The metal frame in a hand controller's handle is wrapped by two shells under its top plate. Design the rear one. Datum: the handle's upright turning axis; x forward.

- Frame: 28.6 mm wide, its rear end at x = -42.2, with corners of 9.8 mm radius.
- Above: the frame's top plate, underside at z = 24.5. It is 33 mm wide, ends at x = -45 and has corners of 12 mm. The shell should be flush with it.
- Below: the grip, from z = 0.8 down. Its sides and rear lie 0.8 mm further in than the plate's edge.
- In front: the other shell, from x = 0.1.
- M3 threads in both sides of the frame, at x = -5.3, z = 8 and 20.
- It is fitted from behind and touched by the hand all day, so no edge or screw may stand out.
- 100 a year.

The space between frame and top plate's edge settles the shape: a U with side walls of 2.2 mm. It is sintered from PA12, smoothed and painted, which suits a thin shell that people touch.

Its sides lie against the frame, so a squeezing hand doesn't bend them. Round the rear the wall is 2.5 mm thick and stands 0.3 mm off the frame. The shell can then slide home and line up with the plate's rear end, whatever the paint and the print add there. The sides have no such gap, so their inner faces are masked from the paint, and rubbed down where the print leaves less than 28.6 mm between them.

It is 23.3 mm high and keeps a gap of 0.2 mm to each neighbour: the plate, the grip and the front shell.

The lower outer edge is rounded by 0.8 mm. Left square, it would stand 0.8 mm proud of the grip below; rounded, it ends in line with the grip's sides and rear. The front shell's designer is asked for the same radius where that shell overhangs the grip, so that the edge runs on across the seam.

Two countersunk M3 on each side hold it. Their cones are 1.7 mm deep, so the heads sink flush and still leave 0.5 mm of straight hole in the wall. All four sit near the front edge, where the open ends of the U would otherwise spring outward.

The part in build123d (millimetres):

```python
"""Head cover."""

from functools import cache
from build123d import *

Y = Vector(0, 1, 0)
UP = (Align.CENTER, Align.CENTER, Align.MIN)
CUT = Mode.SUBTRACT
CLEAR = {2: 2.4, 2.5: 2.9, 3: 3.4, 4: 4.5, 5: 5.5, 6: 6.6}
CSK = 2.24  # ISO 10642 head, in diameters
GRIP_X = (-45, 52)
GRIP_HALF = 16.5
GRIP_R = 12
GRIP_STEP = 0.8  # the grip below lies so much further in
FRAME_Z = 1
FRAME_TOP = 27.5
TOP_PLATE_T = 3
SEAM_GAP = 0.2
CHEEK_T = 2.2
CHEEK_SCREWS = [(x, z) for x in (-5.3, 5.3) for z in (8, 20)]
MACHINING = {}  # for each piece: its shape before drilling, and its holes


def hole(p, kind, points, way, d, depth, **more):
    """Holes from the points along way. kind: drill, flat (flat-bottomed), ream, bore, tap or sink (a cone of 90 degrees, d at its mouth)."""
    if not hasattr(p, "holes"):
        p.blank, p.holes = p.part, []
    p.holes.append(dict(kind=kind, points=[Vector(at) for at in points], way=way, d=d, depth=depth, **more))
    with Locations(*[Plane(Vector(at), z_dir=way) for at in points]):
        if kind == "sink":
            Cone(d / 2, d / 2 - depth, depth, align=UP, mode=CUT)
        else:
            Cylinder(d / 2, depth, align=UP, mode=CUT)


def countersunk(p, points, way, screw, depth, through=True):
    hole(p, "drill", points, way, CLEAR[screw], depth, through=through)
    hole(p, "sink", points, way, CSK * screw, (CSK * screw - CLEAR[screw]) / 2)


def done(p):
    MACHINING[p.part] = p.blank, p.holes
    return p.part


def at_y(points, y):
    return [(x, y, z) for x, z in points]


def level(z):
    return Plane.XY.offset(z)


def strip(x0, x1, y0, y1, r=0, mode=Mode.ADD):
    with Locations(((x0 + x1) / 2, (y0 + y1) / 2)):
        RectangleRounded(x1 - x0, y1 - y0, r, mode=mode) if r else Rectangle(x1 - x0, y1 - y0, mode=mode)


def grip_outline(inset=0):
    with BuildSketch() as s:
        strip(GRIP_X[0] + inset, GRIP_X[1] - inset, inset - GRIP_HALF, GRIP_HALF - inset, GRIP_R - inset)
    return s.sketch


def frame_outline(short):
    """Inside the head and its rear cover, which lie against its sides and stand off its ends."""
    with BuildSketch() as s:
        strip(GRIP_X[0] + CHEEK_T + short, GRIP_X[1] - CHEEK_T - short, CHEEK_T - GRIP_HALF, GRIP_HALF - CHEEK_T, GRIP_R - CHEEK_T)
    return s.sketch


def cheeks(side):
    """The front (1) or rear (-1) half of the shell round the frame, under its top plate."""
    with BuildPart() as p:
        with BuildSketch(level(FRAME_Z)):
            add(grip_outline())
            strip(*sorted((side * SEAM_GAP / 2, -side * 60)), -20, 20, mode=CUT)
        extrude(amount=FRAME_TOP - TOP_PLATE_T - SEAM_GAP - FRAME_Z)
    return p.part


def cheek_holes(p, half):
    for side in (-1, 1):
        countersunk(p, at_y([(x, z) for x, z in CHEEK_SCREWS if x * half > 0], side * GRIP_HALF), Y * -side, 3, CHEEK_T)


@cache
def make_head_cover():
    """The head's rear half; the seam between them runs on down the grip."""
    with BuildPart() as p:
        add(cheeks(-1))
        fillet(p.faces().sort_by(Axis.Z)[0].edges().sort_by(Axis.X)[:-1], GRIP_STEP)  # down to the grip; the seam stays square
        extrude(level(FRAME_Z) * frame_outline(0.3), FRAME_TOP, mode=CUT)
        cheek_holes(p, -1)
    return done(p)


result = make_head_cover()
```
